Two spinning mops of a cleaning robot are driven by gears in one flat case. Design its lower half. Datum: midway between the mop axes, on the body's floor, which the case stands on; y forward, z up.

The output gears turn at (±62, 0), with 13 mm journals from z 0.2 and shoulders at z 2.6. Intermediate gears run on 2 mm pins at (±41, −9.8) and (±22.1, −11.5); the pins reach down to z 0.1 and the gears to z 2.6. Tip radii are 18.9, 15.4 and 12.3 mm in that order. A lid carrying the motors closes the case at z 15; it grips the pins' upper ends, and the output gears' upper ends run in it at z 46. The body has posts with tops at z 13, at (±85, 14) and (±48, −32.5). A wall stands at y 22.5. A jam puts 25 N on an output gear's teeth. Splashes from below, where greased felt rings in the body wipe the mops' spindles; 30,000 a year.

The tray must hold six gear axes in line and keep grease in and splashes out. I mould it in one piece, so the mould sets the distances between these axes. PA6-GF30 keeps the bearings stiff.

It is a tub 15 mm high with a 2 mm floor and 1.8 mm walls. Its outline wraps the gears like a belt, 21.8 mm in radius round the outputs. That leaves about 1 mm to their tips and 0.7 mm to the wall in front.

The outputs run directly in 13.2 mm holes. Raised rims lengthen the bearing to 2.2 mm of contact and take thrust at z 2.4. In a jam the pressure is at most 25/(13 x 2.2) = 0.9 MPa, as the lid takes part of the load. Low bosses support the other gears, with 2.18 mm holes in which the pins rest freely.

Three screw posts inside hold the lid. Four ears at the rim lie on the body's posts, under matching ears of the lid, so the same screws clamp both.

CAD program (CadQuery, mm):

```python
"""Mop tray. The origin is the robot's centre on the ground; the brief's datum lies at (0, -108, 23)."""

import math
import cadquery as cq

WALL = 2
DRAFT = 0.75
PLAY = 0.2
CLEAR_D = 3.3
SMALL_BOSS_D = 4.8
SMALL_PILOT_D = 1.7
STAGES = [(0.5, 12, 48), (0.6, 13, 50), (0.8, 12, 46)]
LAYER_B = (9.8, 14.4)
CASE_DEPTH = 15
PIN_D = 2
PIN_REST = PIN_D + 0.18
ARM_END_R = 21.8
PAD_AT = (62, -108)
PAD_RECESS_Z = 20
REAR_FLOOR_Z = PAD_RECESS_Z + 3
MOP_TOP = REAR_FLOOR_Z + CASE_DEPTH + WALL  # the motors' faces
MOP_TRAIN = (205, 185, 100)  # from the pad to the second gear, first gear and motor
MOP_EARS, TRAY_SCREWS = [(85, -94), (48, -140.5)], [(42, -92), (-42, -92), (0, -118)]


def polar(r, angle, about=(0, 0)):
    return about[0] + r * math.cos(math.radians(angle)), about[1] + r * math.sin(math.radians(angle))


def tan(angle):
    return math.tan(math.radians(angle))


def both(points):
    """Places of the right half, and their mirror images."""
    return [(side * x, y) for x, y in points for side in (1, -1)]


def level(z):
    return cq.Workplane("XY", origin=(0, 0, z))


def hull(z, *circles, grow=0):
    """The outline at z that a band takes round circles (x, y, r), given anticlockwise."""
    circles = [(x, y, r + grow) for x, y, r in circles]
    pairs = list(zip(circles, circles[1:] + circles[:1]))
    ways = [
        math.degrees(math.atan2(b[1] - a[1], b[0] - a[0]) - math.acos((a[2] - b[2]) / math.dist(a[:2], b[:2])))
        for a, b in pairs
    ]
    band = level(z).moveTo(*polar(circles[0][2], ways[-1], circles[0]))
    for i, ((a, b), before, way) in enumerate(zip(pairs, ways[-1:] + ways[:-1], ways)):
        middle = before + (way - before) % 360 / 2
        band = band.threePointArc(polar(a[2], middle, a), polar(a[2], way, a))
        if i < len(pairs) - 1:
            band = band.lineTo(*polar(b[2], way, b))
    return band.close()


def post(d, z0, z1, at=(0, 0), draft=DRAFT):
    """A round boss or cored hole, d across at z0, narrowing toward z1."""
    height = abs(z1 - z0)
    return cq.Workplane(
        obj=cq.Solid.makeCone(
            d / 2,
            d / 2 - height * tan(draft),
            height,
            cq.Vector(at[0], at[1], z0),
            cq.Vector(0, 0, math.copysign(1, z1 - z0)),
        )
    )


def pins(d, z0, z1, places):
    return level(z0).pushPoints(places).circle(d / 2).extrude(z1 - z0)


def pilot(d, z0, z1, at=(0, 0)):
    """The cored hole in which a tapping screw forms its thread, entered at z0."""
    return post(d + 0.08, z0, z1, at, 0.55)


def boss(at, top, root, d):
    """A screw boss, d across at its free end."""
    return post(d, top, root, at, -DRAFT)


def mop_places(k):
    """Seen from above: 0 the pads, 1 the second gears, 2 the first gears, 3 the motors."""
    at = PAD_AT
    for way, (module, pinion, wheel) in list(zip(MOP_TRAIN, STAGES[::-1]))[:k]:
        at = polar(module * (pinion + wheel) / 2, way, at)
    return both([at])


def mop_plan(z, grow=0):
    (right, left), (second_right, second_left) = mop_places(0), mop_places(1)
    return hull(
        z,
        (*right, ARM_END_R),
        (*left, ARM_END_R),
        (*second_left, 18.4),
        (*second_right, 18.4),
        grow=grow,
    )


def mop_ear(z, x, y):
    inward = math.degrees(math.atan2(-110 - y, math.copysign(52, x) - x))
    return hull(z, (x, y, 3.8), (*polar(6, inward, (x, y)), 4))


rim, floor = MOP_TOP - WALL, REAR_FLOOR_Z + WALL
gear_pins = mop_places(1) + mop_places(2)
pin_top = MOP_TOP - LAYER_B[1] - PLAY

tray = mop_plan(rim).extrude(REAR_FLOOR_Z - rim, taper=DRAFT)
for x, y in both(MOP_EARS):
    tray = tray.union(mop_ear(rim, x, y).extrude(-WALL))
tray = tray.cut(mop_plan(rim, -1.8).extrude(floor - rim, taper=DRAFT))

tray = tray.union(pins(5.4, floor, pin_top, gear_pins)).union(pins(15.4, floor, pin_top, mop_places(0)))
for p in TRAY_SCREWS:
    tray = tray.union(boss(p, rim, floor, SMALL_BOSS_D))
for p in TRAY_SCREWS:
    tray = tray.cut(pilot(SMALL_PILOT_D, rim, floor + 1, p))

tray = (
    tray.cut(pins(PIN_REST, 20, 30, gear_pins))
    .cut(pins(13.2, 20, 30, mop_places(0)))
    .cut(pins(CLEAR_D, 30, 45, both(MOP_EARS)))
)

result = tray
```
